- Inner end of a drone's folding arm; one piece must serve left and right.
- Datum: tube axis in the joint face; x outward, z along the hinge pin, y toward the fold.
- Arm tube: carbon, 50 mm outside, 46 inside, starting at x = 8; M5 cross bolt at x = 52.
- Hinge pin at (0, 45), in 12 mm bushes whose flanges seat at z = ±16.
- The frame's seat touches at two 16 × 8 mm pads, y = 13, z = ±38.
- Latch: a 17 mm wide roller at (13, −43), on a catch pin with 12 and 8 mm journals centred at (13.4, −42.3). Pull 3.8 kN.
- Folded by 132°, a 5 mm ball-lock parking pin enters at (11.5, 68.3). Its head stands on the frame's ear at z = 31, and its balls lock 35 mm further in.
- Leads pass along the axis.
- Rotor: 480 N upward at x = 765. The pin leans 9°, so thrust and motor torque can also try to fold the arm, with 84 N m.
- Wet, outdoors. 1,200 a year.

Tube socket, hinge lug and latch fork must keep their places to one another, so they are milled from one block of 7075-T6.

The latch presses the two pads with 3.8 × 88 / 32 = 10.4 kN. Thrust adds 367 N m / 76 mm = 4.8 kN to one pad and takes it from the other. The loaded pad reaches about 10 kN, or 80 MPa. The other stays pressed in hover, but unloads near full thrust where the arm is pushed toward its fold. Buttresses 16 mm deep carry the face out to z = ±43 behind them. There is one above and one below, so the piece fits either way up.

The tube is bonded 62 mm deep in a 50.1 mm bore, against a floor with a 40 mm hole for the leads. The 58 mm barrel steps down to 55 mm at its mouth and sees 338 N m there: 67 MPa, even with no help from the tube.

The lug is 32 mm wide, with 4.5 mm of metal round the bushes. A nose on it holds the parking hole. The fork's cheeks stand 17.2 mm apart.

The part in CadQuery (millimetres):

```python
"""Arm root."""

import math
import cadquery as cq

TUBE_D = 50
LEAD_IN = 0.5
GLUE_GAP = 0.1
FOLD = 132
HINGE_W = 62
HINGE_ROUND = 8
CABLE_BORE = 40
BORE_CHAMFER = 1.5
PIN_Y = 45
EAR_R = 10.5
EAR_FILLET = 4.2
LUG_W = 32
BUSH_D = 12
ROOT_FLANGE, ROOT_LENGTH, ROOT_D, ROOT_FLOOR, ROOT_BOLT, ROOT_BOLT_HOLE, ROOT_FLAT = 26, 70, 58, 8, 52, 5.1, 28
BUTTRESS_Y, BUTTRESS_W, BUTTRESS_TOP, BUTTRESS_DEPTH, BUTTRESS_FILLET = 13, 18, 43, 16, 8.2
ROOT_LIP = (55, 10)  # the step at the root's mouth: diameter and length
CATCH_AT = (13, -43)
SAFETY_D = 5
CATCH_GAP = 17.2
LATCH_EARS = 35
ECCENTRIC = 0.8
CATCH_TURN = -30
CATCH_JOURNALS = (12, 8)
PARK_AT = (-25, 38)  # the parking pin's hole in the frame's seat; turned back by FOLD, it gives the hole in the lug's nose


def cos(degrees):
    return math.cos(math.radians(degrees))


def sin(degrees):
    return math.sin(math.radians(degrees))


def turned(point, degrees):
    return point[0] * cos(degrees) - point[1] * sin(degrees), point[0] * sin(degrees) + point[1] * cos(degrees)


def level(z):
    return cq.Workplane("XY", origin=(0, 0, z))


def belt(plane, *wheels):
    """The outline of a belt laid anticlockwise round circles (x, y, r). r = 0 is a corner, a negative r a hollow."""
    runs = []
    for (ax, ay, ar), (bx, by, br) in zip(wheels, wheels[1:] + wheels[:1]):
        heading = math.atan2(by - ay, bx - ax) - math.asin((br - ar) / math.hypot(bx - ax, by - ay))
        out_x, out_y = math.sin(heading), -math.cos(heading)
        runs.append(((ax + out_x * ar, ay + out_y * ar), (bx + out_x * br, by + out_y * br)))
    path = plane.moveTo(*runs[0][0])
    for (_, end), (following, _) in zip(runs, runs[1:] + runs[:1]):
        path = path.lineTo(*end)
        if math.dist(end, following) > 1e-6:
            path = path.tangentArcPoint(following, relative=False)
    return path.close()


CATCH_AXLE = tuple(a + b for a, b in zip(CATCH_AT, turned((0, ECCENTRIC), CATCH_TURN)))


def ear_hollow(side, face=0):
    """The fillet between the face at that x and an ear that overhangs it on that side."""
    x = face + side * EAR_FILLET
    return x, PIN_Y - math.sqrt((EAR_R + EAR_FILLET) ** 2 - x**2) - 0.01, -EAR_FILLET


def buttress():
    """The one above the tube."""
    half, foot, flank = HINGE_W / 2, BUTTRESS_W / 2 + BUTTRESS_FILLET, BUTTRESS_W / 2 - 3
    right = [(foot + 0.5, half - 1, 0), (foot + 0.5, half, 0), (foot, half + BUTTRESS_FILLET, -BUTTRESS_FILLET), (flank, BUTTRESS_TOP - 3, 3)]
    left = [(-y, z, r) for y, z, r in right[::-1]]
    return belt(cq.Workplane("YZ", origin=(0, BUTTRESS_Y, 0)), *right, *left).extrude(BUTTRESS_DEPTH)


half = HINGE_W / 2
park_x, park_y = turned((PARK_AT[0], PARK_AT[1] - PIN_Y), -FOLD)
park = (park_x, PIN_Y + park_y)

lug = belt(
    level(-LUG_W / 2),
    (0, 0, 0),
    (ROOT_FLANGE, 0, 0),
    (ROOT_FLANGE, half, 0),
    (*park, PARK_AT[1] - half),
    (0, PIN_Y, EAR_R),
    ear_hollow(-1),
).extrude(LUG_W)

# One buttress above the tube and one below, so that the same piece serves either way up.
root = (
    cq.Workplane("XY")
    .box(ROOT_FLANGE, HINGE_W, HINGE_W, centered=(False, True, True))
    .edges("|X and <Y")
    .fillet(HINGE_ROUND)
    .union(buttress())
    .union(buttress().mirror("XY"))
    .union(cq.Workplane("YZ").circle(ROOT_D / 2).extrude(ROOT_LENGTH - ROOT_LIP[1]))
    .union(cq.Workplane("YZ").circle(ROOT_LIP[0] / 2).extrude(ROOT_LENGTH))
    .union(lug)
)
for z in (-LATCH_EARS / 2, CATCH_GAP / 2):
    fork = belt(level(z), (0, -half, 0), (*CATCH_AXLE, 11.5), (ROOT_FLANGE, -half, 0))
    root = root.union(fork.extrude((LATCH_EARS - CATCH_GAP) / 2))

# The tube's socket and the cable bore, with their lead-ins
socket_r, cable_r = (TUBE_D + GLUE_GAP) / 2, CABLE_BORE / 2
bore = (
    cq.Workplane("XY")
    .polyline(
        [
            (0, 0),
            (0, cable_r + BORE_CHAMFER),
            (BORE_CHAMFER, cable_r),
            (ROOT_FLOOR, cable_r),
            (ROOT_FLOOR, socket_r),
            (ROOT_LENGTH - LEAD_IN, socket_r),
            (ROOT_LENGTH, socket_r + LEAD_IN),
            (ROOT_LENGTH, 0),
        ]
    )
    .close()
    .revolve(360, (0, 0, 0), (1, 0, 0))
)
root = root.cut(bore)

for d, centre in ((BUSH_D, (0, PIN_Y)), (CATCH_JOURNALS[1], CATCH_AXLE), (ROOT_BOLT_HOLE, (ROOT_BOLT, 0)), (SAFETY_D + 0.2, park)):
    root = root.cut(level(-half).moveTo(*centre).circle(d / 2).extrude(HINGE_W))
root = root.cut(level(0).moveTo(*CATCH_AXLE).circle(CATCH_JOURNALS[0] / 2).extrude(half))

# Lead-ins at both ends of the bush's hole and at the catch's large journal
root = (
    root.edges("%CIRCLE")
    .filter(lambda e: abs(e.radius() - BUSH_D / 2) < 0.001 and LUG_W / 2 - 0.1 < abs(e.Center().z) < LATCH_EARS / 2 + 0.1)
    .chamfer(LEAD_IN)
)

root = root.cut(level(-LUG_W / 2).moveTo(*park).circle(7 / 2).extrude(LUG_W / 2 + half + 1 - LATCH_EARS))  # the parked pin's balls lock in here
for z in (ROOT_FLAT, -half):
    root = root.cut(level(z).moveTo(ROOT_BOLT, 0).circle(12 / 2).extrude(half - ROOT_FLAT))

result = root
```
